A floor robot charges through two contacts on its underside; this is one of them. 200,000 a year.

Datum: the contact's centre on the outer face of the robot's plastic floor, which is 2 mm thick; x is the driving direction. The floor has two slots, each 1.3 along x and 7.2 across, centred at x ±7.8. Inside, above the floor, 5 mm are free, and a lead of 24 AWG is soldered on there.

In the dock, a sprung leaf 7 mm wide slides along x over the contact and comes to rest near its centre. The robot may stand up to 4 mm to either side, and the leaf should still touch with its full width. Current is 0.6 A at 12 V. The contact may stand no more than 1 mm below the floor, as the robot crosses sills. It meets damp from mopping and is rubbed at every docking. It must not work loose.

A 7 mm leaf that may lie 4 mm to either side needs a face 7 + 2 x 4 = 15 mm wide. Along the travel it is 13 mm, with rounded corners.

The part is one strip of brass C260, 0.4 mm thick: it bends well, solders well, and carries 0.6 A with ease. Nickel plating stands the rubbing and the damp. At this number it is blanked and formed on a multi-slide.

From the face, a 7 mm wide leg rises at each end through the floor's slots. The bends have an inner radius of 0.5, just over the thickness, so the brass doesn't crack. The rounded ends also let the leaf slide on without catching. Once the pad is in place, the legs are folded inward onto the floor, each with 2 mm of flat tab. That clamps the 2 mm floor without screw or glue, and gives the lead a place for solder. Only 0.4 mm stands below the floor.

CAD program (build123d, mm):

```python
"""Charge pad."""

from functools import cache
from math import radians, sin, tan
from build123d import *

WALL = 2.0
PAD_L = 16.0
PAD_W = 7.0
PAD_T = 0.4
PAD_R = 0.5
PAD_TAB = 2.0
PAD_FACE = (13.0, 15.0)


def facing_up(edges):
    face = Face(Wire(edges))
    return face if face.normal_at().Z > 0 else -face


def outline(*corners):
    """A face through corners (x, y), or (x, y, radius) where they are rounded."""
    points, turns, edges = [Vector(c[0], c[1]) for c in corners], [], []
    for k, corner in enumerate(corners):
        p, r = points[k], corner[2] if len(corner) > 2 else 0
        u, v = (points[k - 1] - p).normalized(), (points[(k + 1) % len(points)] - p).normalized()
        half = radians(u.get_angle(v)) / 2
        turns.append((p + u * (r / tan(half)), p + (u + v).normalized() * (r / sin(half) - r), p + v * (r / tan(half))) if r else (p,))
    for k, turn in enumerate(turns):
        if (turn[0] - turns[k - 1][-1]).length > 1e-6:
            edges.append(Edge.make_line(turns[k - 1][-1], turn[0]))
        if len(turn) == 3:
            edges.append(Edge.make_three_point_arc(*turn))
    return facing_up(edges)


def panel(x0, x1, y0, y1, r=0):
    return outline((x0, y0, r), (x1, y0, r), (x1, y1, r), (x0, y1, r))


def centred(length, width, r=0, at=(0, 0)):
    return panel(at[0] - length / 2, at[0] + length / 2, at[1] - width / 2, at[1] + width / 2, r)


@cache
def make_charge_pad():
    """Its legs pass through the chassis's floor and are folded down on it. Its origin is the middle of the face that the leaf rubs, 0.4 below the floor's outer face; z points up into the robot."""
    half, top, outer = PAD_L / 2, WALL + 2 * PAD_T, PAD_R + PAD_T
    tip = half - outer - PAD_TAB
    side = [(half, 0, outer), (half, top, outer), (tip, top), (tip, top - PAD_T), (half - PAD_T, top - PAD_T, PAD_R), (half - PAD_T, PAD_T, PAD_R)]
    with BuildPart() as pad:
        extrude(Plane.XZ * outline(*side, *[(-c[0], *c[1:]) for c in side[::-1]]), PAD_W / 2, both=True)
        extrude(centred(*PAD_FACE, 1), PAD_T)
    return pad.part


result = make_charge_pad()
```
